A desktop joystick must stay where it is put while a hand tilts its spring-centred stick, about 100 mm above the desk. This part closes its case from below and carries a small circuit board. The case is 130 × 130 mm with 4 mm corners. Taking its centre as datum, the lid is held by M3 screws at (±59, ±59) that reach 4 mm below the joint. The board has M2 holes at (-46, 52), (-26, 52) and (-36, 26), is 1.6 mm thick, and its underside must lie 2 mm above the joint so that its socket meets the opening in the lid. Four 10 mm rubber feet are glued beneath at (±47, ±47). Forty a year, for office and laboratory desks.

Weight low down is useful here, so I leave the base a solid plate. At 130 × 130 × 8 mm in 6061-T6 it weighs about 0.36 kg. A hollow tray would cost more milling and hold the desk less well. Steel would be heavier still, but it would need another finish to match an anodised case.

The top is milled down around three 6 mm posts, 2 mm high, which hold the board at its height and keep its soldered side off the metal. They are tapped on into the plate, since 2 mm alone would give an M2 screw too little thread; an M2 × 5 now has 3.4 mm.

The four M3 holes are tapped right through, and the lid's screws use 4 mm of them without reaching the desk side. The long edges are chamfered 0.2 mm on the machine. Tumbling and anodising finish the part.

The part in CadQuery (millimetres):

```python
"""Joystick base. z = 0 is its underside; the joint with the lid lies at z = 8."""

import cadquery as cq

M2 = 2
M3 = 3
EDGE_BREAK = 0.2  # chamfer on the plate's long edges
BOX_W = 130
BOX_R = 4
BOX_SCREW = 59
BOARD_POST_D = 6
STICK_BASE_T = 8
STICK_BOARD_AT = (-36, 42)
STICK_BOARD_Z = 10
STICK_POSTS = [(-10, 10), (10, 10), (0, -16)]

STICK_BOARD_POSTS = [(STICK_BOARD_AT[0] + x, STICK_BOARD_AT[1] + y) for x, y in STICK_POSTS]

base = (
    cq.Workplane("XY")
    .box(BOX_W, BOX_W, STICK_BASE_T, centered=(True, True, False))
    .edges("|Z")
    .fillet(BOX_R)
    .faces("|Z")
    .edges()
    .chamfer(EDGE_BREAK)
    .faces(">Z")
    .workplane(origin=(0, 0, 0))
    .pushPoints(STICK_BOARD_POSTS)
    .circle(BOARD_POST_D / 2)
    .extrude(STICK_BOARD_Z - STICK_BASE_T)
    .faces(">Z")
    .workplane(origin=(0, 0, 0))
    .pushPoints(STICK_BOARD_POSTS)
    .hole(M2)
    .rarray(2 * BOX_SCREW, 2 * BOX_SCREW, 2, 2)
    .hole(M3)
)

result = base
```
